Needed: the magnetic core for a 100 kHz transformer, as two equal halves that are pushed into a wound bobbin from both ends. This brief covers one half.

- Primary: 15 turns, with 200 V across them at 100 kHz. Its inductance should be 70 µH.
- Hardest duty for the flux: full load at 58 V output and 83 kHz. The secondary's 4 turns then hold the primary at 218 V for about 5.1 µs of each 6 µs half period. For the last 0.9 µs it sees about 88 V: the resonant capacitor takes some 190 V of the bridge's 400 V and the resonant choke some 34 V, and two primaries in series share the rest.
- Peak flux density: 0.2 T at most.
- Bobbin, measured from its middle: round bore of 17 mm at the narrowest, flanges 35.7 mm in diameter, outer flange faces at 17.6 mm.
- The bobbin's feet carry the core on a flat deck 8.2 mm below the bore's axis.
- Like transformers stand side by side at 54 mm pitch, across the bore.
- Cooling air: up to about 56 °C.
- Each module has four transformers, which makes 80,000 halves a year.

At 100 kHz the core must lose little, so it is manganese-zinc ferrite, pressed, fired and ground. Its shape is the standard ETD 49 half.

The round centre leg is 16.3 mm thick and leaves 0.35 mm a side in the bore. Its 209 mm² give 200 / (4 x 15 x 209 mm² x 100 kHz) = 0.16 T. At 58 V and 83 kHz they give (218 V x 5.1 µs + 88 V x 0.9 µs) / (2 x 15 x 209 mm²) = 0.19 T, which leaves only about 5% to the limit. The flux divides between two outer legs of about 106 mm² each, and the 6.6 mm back has 108 mm² on either side, so no section is tighter than the leg.

The window is 37 mm across and 18.1 mm deep. It clears the flanges by 0.65 mm round the rim and 0.5 mm at the end. The half is 16.4 mm thick, so it rests on the deck, and its 48.7 mm width leaves 5.3 mm to the next core.

For 70 µH, the plain formula asks for a gap of 0.84 mm. Field spreading round the gap raises the inductance, so I use 1 mm: each leg is ground back 0.5 mm.

The part in FreeCAD (millimetres):

```python
"""Transformer core."""

import FreeCAD as App
import Part
from FreeCAD import Vector

CORE_CORNER = 1
width, high, leg, window, depth, gap = 48.7, 24.7, 16.3, 37, 18.1, 1


def tube(outside, bore, length, start=0):
    base = Vector(0, 0, start)
    return Part.makeCylinder(outside / 2, length, base).cut(Part.makeCylinder(bore / 2, length, base))


thick = leg + 0.1
core = Part.makeBox(width, thick, high, Vector(-width / 2, -thick / 2, 0))
corners = [
    e for e in core.Edges
    if e.CenterOfMass.z > high - 0.01 and abs(e.CenterOfMass.x) > width / 2 - 0.01
]
core = core.makeFillet(CORE_CORNER, corners)
core = core.cut(tube(window, leg, depth))
core = core.cut(Part.makeCylinder(window / 2, gap, Vector(0, 0, -gap / 2)))

result = core.removeSplitter()
Part.show(result)
```
